- The threaded guide for a fine adjusting screw that swings a laser head sideways.
- Datum: outer face of an aluminium wall, 6.5 mm thick, with a 10 mm hole through it.
- Screw: M6 x 0.5, stainless steel 303, carrying a knob outside and an 8 mm head inside.
- At mid-travel the knob's face stands 5.25 mm outside the datum and the head's face 11.75 mm inside. Each must be stopped after 4.25 mm of travel.
- A greased O-ring, 5.5 x 1.2 mm, sits in this part and brakes the screw.
- A spring pushes the screw outward with up to 32 N, always. The stops see 0.7 N·m.
- Needed: 200 a year, for indoor use at 15 to 30 °C.

The two stops fix the ends: 5.25 - 4.25 = 1 mm outside the wall and 11.75 - 4.25 = 7.5 mm inside. So the bush has a 1 mm flange and a 7.5 mm body, and its own end faces are the stops.

Brass runs well on the stainless screw, and the part is a plain turning job. The body is 10.04 mm across, a press fit of 0.04 mm. The 12 mm flange sets the pressing depth, but it lies outside and cannot hold the outward push; the press fit does that.

The O-ring's groove is 7.9 mm in diameter and 1.5 mm wide. Over a 6 mm screw that leaves 0.95 mm for a 1.2 mm cord, a squeeze of about 20 %. Some 1.1 mm of wall remains behind it.

CAD program (FreeCAD, mm):

```python
"""Yaw bush."""

import FreeCAD as App
import Part
from FreeCAD import Vector

SCREW_D = 6
BUSH_D, BUSH_L, BUSH_FLANGE, BUSH_FLANGE_T, BUSH_TIGHT = 10, 7.5, 12, 1, 0.04
DRAG_GROOVE_W = 1.5
DRAG_Z = -2.5
BUSH_GROOVE = 7.9

body = Part.makeCylinder((BUSH_D + BUSH_TIGHT) / 2, BUSH_L, Vector(0, 0, -BUSH_L))
flange = Part.makeCylinder(BUSH_FLANGE / 2, BUSH_FLANGE_T)
bore = Part.makeCylinder(SCREW_D / 2, BUSH_L + BUSH_FLANGE_T + 2, Vector(0, 0, -BUSH_L - 1))
drag_groove = Part.makeCylinder(BUSH_GROOVE / 2, DRAG_GROOVE_W, Vector(0, 0, DRAG_Z - DRAG_GROOVE_W / 2))

result = body.fuse(flange).removeSplitter().cut(bore).cut(drag_groove)
Part.show(result)
```
